Between a small servo and the forked bracket round it there is a gap on each side, and this part fills it. A robot has six, so thirty are made a year.

- The servo's two turning faces are 41.6 mm apart, the bracket's legs 48 mm. One face slides outward by 0.4 mm to meet its leg. One spacer goes on each side.
- Each face is 22 mm in diameter, with a pilot 8 mm in diameter and 1 mm high, and eight M2 threads on a circle of 16 mm.
- The bracket is screwed through the spacer into these threads, with three or four screws.
- The spacer has to stay in place by itself while the bracket is slid over it, and nothing may stand out of its outer face.
- Load: 3.7 N m at stall.
- Dry, indoor use.

The thickness follows from the gap: (48 - 41.6 - 0.4) / 2 = 3 mm. A round part of this size is quickest turned from 6061 bar, with its bolt circle drilled in a jig. I keep the face's full 22 mm, so that the bracket is clamped over the whole area.

The bore of 8.2 mm drops over the pilot and has a small lead-in. All eight holes are drilled, 2.2 mm wide, and the disc can be turned to suit either bracket's screws.

Two opposite holes are countersunk. They take the spacer's own screws, which hold it on the servo while the bracket slides past. A countersunk M2 head is 1.24 mm high and disappears in the 3 mm. The outer rim has a chamfer of 0.5 mm, so that the bracket's leg doesn't catch on it.

With three bracket screws, the stall torque puts 3700 / 8 / 3 = 154 N on each.

CAD program (FreeCAD, mm):

```python
"""Horn spacer."""

import FreeCAD as App
import Part
from FreeCAD import Vector
from math import cos, radians, sin

M2, M25, M3 = 2, 2.5, 3
CLEAR = {M2: 2.2, M25: 2.7, M3: 3.2}
SINK = 2.24  # a countersunk head, in thread diameters
ROOM = 0.2  # the bore's play over the pilot, on the diameter
LEAD_IN, RIM = 0.3, 0.5  # on the bore; on the outer rim
SMALL = dict(horn=22, boss=8, circle=16, screw=M2)
SPACER, SPACER_SCREWS = 3, (45, 225)
EIGHT = range(0, 360, 45)
Z = Vector(0, 0, 1)


def ring(servo, angles):
    """Places on a horn's bolt circle."""
    return [Vector(servo["circle"] / 2 * cos(radians(a)), servo["circle"] / 2 * sin(radians(a)), 0) for a in angles]


def holes(shape, points, diameter, depth):
    for p in points:
        shape = shape.cut(Part.makeCylinder(diameter / 2, depth, p))
    return shape


def countersunk(shape, points, size):
    radius = SINK * size / 2
    for p in points:
        shape = shape.cut(Part.makeCone(radius, 0, radius, p, -Z))
    return shape


def lead_in(shape, diameter):
    """Breaks the mouth of a bore."""
    return shape.cut(Part.makeCone(diameter / 2 + LEAD_IN, diameter / 2 - LEAD_IN, 2 * LEAD_IN))


def spacer(servo, diameter, thickness, bore):
    """A disc that sits on a horn's pilot."""
    disc = Part.makeCylinder(diameter / 2, thickness)
    rim = [e for e in disc.Edges if abs(e.CenterOfMass.z - thickness) < 1e-4]
    disc = disc.makeChamfer(RIM, rim)
    disc = holes(disc, [Vector(0, 0, 0)], bore, thickness)
    disc = lead_in(disc, bore)
    return holes(disc, ring(servo, EIGHT), CLEAR[servo["screw"]], thickness)


thickness = SPACER

disc = spacer(SMALL, SMALL["horn"], thickness, SMALL["boss"] + ROOM)
disc = countersunk(disc, [p + Z * thickness for p in ring(SMALL, SPACER_SCREWS)], M2)

result = disc
Part.show(result)
```
